Needed: 4,000 a year of the fixed half of a small hinge, two of which hold the cover of an indoor switch box on upright 3 mm spring pins that must not creep out. From the pin's axis, the box's end wall presents its outer face 16.6 to the right, and the shut cover's side flange comes down between them to 3.5 in front of the axis. The cover's own knuckle, 10 wide and reaching 3.5 out, turns about the pin in the middle of the hinge, and the open cover loads each hinge with 20 N in any level direction.

The pin stands 16.6 mm off the wall, so the leaf is an angle: a flat, 21 wide and nearly 14 long, to weld to the wall, and an arm out to the pin. The arm's front face lies 3 mm in front of the axis and passes under the cover's flange with 0.5 mm to spare.

With the cover open at a right angle, its 20 N bends the arm at the wall: 20 x 15.9 / 7.9 mm³ = 40 MPa. S235, 1.5 thick, carries that easily.

The end of the arm is curled through 250 degrees to a bore of 2.98 mm, which grips the spring pin. A gap 10.6 wide splits the curl into two knuckles of 5.2 mm, so the pin is held on both sides of the cover's knuckle, which has 0.3 mm of play at each side.

Blanking, bend and curl are done on a multi-slide in one tool. The leaf is powder coated with the box; its knuckles stay bare.

CAD program (CadQuery, mm):

```python
"""Box leaf."""

import math

import cadquery as cq

COVER_L = 440
BOX_FROM = -206.5
HINGE_W = 21
LEAF_T = 1.5
HINGE_PIN = 3
KNUCKLE_BORE = 3.2
KNUCKLE_W = 10
KNUCKLE_GAP = 0.3
CURL = 250
CURL_END = 1.6
HINGE_X = -COVER_L / 2 - LEAF_T - KNUCKLE_BORE / 2

r = (HINGE_PIN - 0.02 + LEAF_T) / 2  # it grips the spring pin
wall = BOX_FROM - LEAF_T / 2 - HINGE_X
bend = 1.5 * LEAF_T
half_t = LEAF_T / 2
r_in, r_out = r - half_t, r + half_t


def curl_point(radius, angle, along=0):
    """Point on the curl, moved along its tangent."""
    a = math.radians(90 + angle)
    return (
        radius * math.cos(a) - along * math.sin(a),
        radius * math.sin(a) + along * math.cos(a),
    )


leaf = (
    cq.Workplane("XZ")
    .moveTo(wall + half_t, r - 16)
    .lineTo(wall + half_t, r - bend)
    .tangentArcPoint((wall - bend, r_out), relative=False)
    .lineTo(0, r_out)
    .threePointArc(curl_point(r_out, CURL / 2), curl_point(r_out, CURL))
    .lineTo(*curl_point(r_out, CURL, CURL_END))
    .lineTo(*curl_point(r_in, CURL, CURL_END))
    .lineTo(*curl_point(r_in, CURL))
    .threePointArc(curl_point(r_in, CURL / 2), (0, r_in))
    .lineTo(wall - bend, r_in)
    .tangentArcPoint((wall - half_t, r - bend), relative=False)
    .lineTo(wall - half_t, r - 16)
    .close()
    .extrude(HINGE_W / 2, both=True)
    .cut(cq.Workplane("XY").box(8, KNUCKLE_W + 2 * KNUCKLE_GAP, 8))
)

result = leaf
```
